Exhaust gas leaves a flexible bellows high on the left of the rear bay and has to reach the muffler low down. Your part is the pipe between them, including its run inside the muffler.

Datum is the centre of the muffler's left end face. The muffler lies across the set, is 420 mm long, and has inner baffles 150 and 270 mm in from that face. Gas must enter beyond the second baffle, so that it works back through all three chambers. End face and baffles have 38.2 mm holes for the pipe, 33 mm in front of the axis.

The bellows points rearward. Its axis lies 118 mm left of the datum and 240 mm above it, and its end is 92 mm in front. Its clamped cuff fits a 38 mm pipe, which must go 35 mm in. The canopy's side wall is 70 mm left of the bellows' axis.

The engine breathes 18 L/s; take the gas at 450 °C. 400 a year.

One tube with two bends covers the whole way, so there is no joint between the bellows and the inside of the muffler. It is S235 tube, 38 × 1.5 mm, welded where it passes the muffler's end face and finished in heat-resistant paint.

The pipe runs rearward out of the bellows, turns down, then turns right into the muffler. Both bends are square, at 57 mm centreline radius, 1.5 times the diameter. From the bellows' end to the upright run there is only 92 − 33 = 59 mm, so a much larger radius would begin inside the clamped cuff, where the pipe must be straight.

Inside, the pipe reaches 350 mm past the end face. It passes both baffles, which also support it, and opens 80 mm beyond the start of the second one, in the last chamber.

The bore is 35 mm. At 450 °C, 18 L/s swells to about 44 L/s, and over 962 mm² that is 46 m/s.

CAD program (CadQuery, mm):

```python
"""Muffler inlet, in the whole set's coordinates: x to the right, y rearward, z up.

The brief's datum, the centre of the muffler's left end face, lies at (-150, 1172, 245).
"""

import cadquery as cq

T = 1.5
ROOF_SLOT_Y = [965 + 60 * k for k in range(5)]
TAIL_Y = ROOF_SLOT_Y[-1]
CRANK_Z = 250
PORT_Z = 235
PIPE_D = 38
PIPE_R = 57
PIPE_X = -268
FLEX_Y = (850, 1080)
FLEX_ENTRY = 35
PIPE_BORE = PIPE_D - 2 * T
MUFFLER_X = (-150, 270)
MUFFLER_Z = 245
MUFFLER_PORT = 33
INLET_Y = TAIL_Y - 2 * MUFFLER_PORT
PIPE_Z = CRANK_Z + PORT_Z
INLET_WAY = [(PIPE_X, FLEX_Y[1] - FLEX_ENTRY, PIPE_Z), (PIPE_X, INLET_Y, PIPE_Z), (PIPE_X, INLET_Y, MUFFLER_Z), (MUFFLER_X[1] - 70, INLET_Y, MUFFLER_Z)]

path = cq.Wire.makePolygon([cq.Vector(*p) for p in INLET_WAY]).fillet(PIPE_R)

tube = (
    cq.Workplane("ZX", origin=INLET_WAY[0])
    .circle(PIPE_D / 2)
    .circle(PIPE_BORE / 2)
    .sweep(path)
)

result = tube
```
